Between each track wheel of a toy robot and the block that carries its axle sits a spacer, pushed on by hand.

- Space along the axle: 8.2 mm, from the block's outer face to the wheel's hub.
- The block's face has a counterbore 6.2 mm wide around the axle. The spacer turns against that face and must not drop into it.
- Axle: acetal cross, 4.75 mm over the arms, which are 1.85 mm wide. The spacer turns with it. On the four undriven wheels a head at the axle's inner end stops it outward, and only the grip of spacer and wheel keeps it from sliding inward.
- It should slide on with less than about 35 N and still grip after many uses.
- Either end may go on first.

Grip is the whole job here, and in a rigid sleeve each hundredth of a millimetre would change it steeply. At mid-length the cross hole's arms are 1.83 mm wide, so it is 0.02 mm tight on the axle's flanks there; the draft ends the grip 0.9 mm to either side. Two slits, 1.2 mm wide and 4.4 mm long, open the thin waist so that it can spring. I expect under 30 N, to be tested. The slits soften the grip but don't free it from tolerances: 0.02 mm of error or wear ends it. So the tools must hold 0.01 mm, and the test must cover many uses.

The ends are full flanges, 7.4 mm wide and 1.3 mm long, so they bear on the block outside its 6.2 mm counterbore. Between them the waist is 6.65 mm. The length of 7.8 mm leaves 0.4 mm of play in the space, and both ends have a lead-in of 0.4 mm.

It is moulded in ABS, lying on its side. Two side cores form the cross hole, and blades on the mould's halves form the slits.

The model, in FreeCAD:

```python
"""Bush. Two slits through its waist let it spring on the axle."""

from math import radians, tan

import FreeCAD as App
import Part
from FreeCAD import Vector

U = 8
BEAM_T = 7.8
DRAFT = 0.55  # the blocks' faces lean by 0.04 mm
LEAN = tan(radians(DRAFT))
CROSS_D, CROSS_ARM, LEAD_IN = 4.8, 1.83, 0.4  # grips an axle's flanks by 0.02 mm, under 30 N, so the blocks' tools must hold 0.01 mm
BUSH_D, BUSH_WAIST, BUSH_FLANGE, BUSH_SLIT = 7.4, 6.65, 1.3, 1.2

ORIGIN, Z_AXIS = Vector(0, 0, 0), Vector(0, 0, 1)


def polygon_face(points):
    return Part.Face(Part.makePolygon(points + points[:1]))


def turned(points):
    """A solid of revolution about Z from (radius, z) corners."""
    profile = polygon_face([Vector(r, 0, z) for r, z in points])
    # the seam at 45 degrees stays clear of the cross's arms and the slits
    profile.rotate(ORIGIN, Z_AXIS, 45)
    return profile.revolve(ORIGIN, Z_AXIS, 360)


def cross_hole(*levels):
    """The system's cross hole along Z through (z, play) levels: it grips where the play is 0, and has a lead-in elsewhere."""
    points = [Vector(CROSS_ARM / 2 + play, -U / 2, z) for z, play in levels]
    points += [Vector(-CROSS_ARM / 2 - play, -U / 2, z) for z, play in reversed(levels)]
    bar = polygon_face(points).extrude(Vector(0, U, 0))
    cross = bar.fuse(bar.rotated(ORIGIN, Z_AXIS, 90)).removeSplitter()
    return cross.common(turned([(0, levels[0][0]), *[(CROSS_D / 2 + play, z) for z, play in levels], (0, levels[-1][0])]))


def through_cross():
    end = BEAM_T / 2
    half = [(end - LEAD_IN, end * LEAN), (end, LEAD_IN * 0.7)]
    return cross_hole(*[(-z, play) for z, play in reversed(half)], (0, 0), *half)


def slit(length, width):
    """A round-ended slot along Z, cut through along X."""
    x, r = -U / 2, width / 2
    h = length / 2 - r
    wire = Part.Wire([
        Part.LineSegment(Vector(x, r, -h), Vector(x, r, h)).toShape(),
        Part.Arc(Vector(x, r, h), Vector(x, 0, h + r), Vector(x, -r, h)).toShape(),
        Part.LineSegment(Vector(x, -r, h), Vector(x, -r, -h)).toShape(),
        Part.Arc(Vector(x, -r, -h), Vector(x, 0, -h - r), Vector(x, r, -h)).toShape(),
    ])
    return Part.Face(wire).extrude(Vector(U, 0, 0))


end, inner = BEAM_T / 2, BEAM_T / 2 - BUSH_FLANGE
half = [(BUSH_WAIST / 2, inner - 0.3), (BUSH_D / 2, inner), (BUSH_D / 2, end), (0, end)]
p = turned([(r, -z) for r, z in reversed(half)] + half)
p = p.cut(through_cross())
p = p.cut(slit(2 * inner - 0.8, BUSH_SLIT))

result = p
Part.show(result)
```
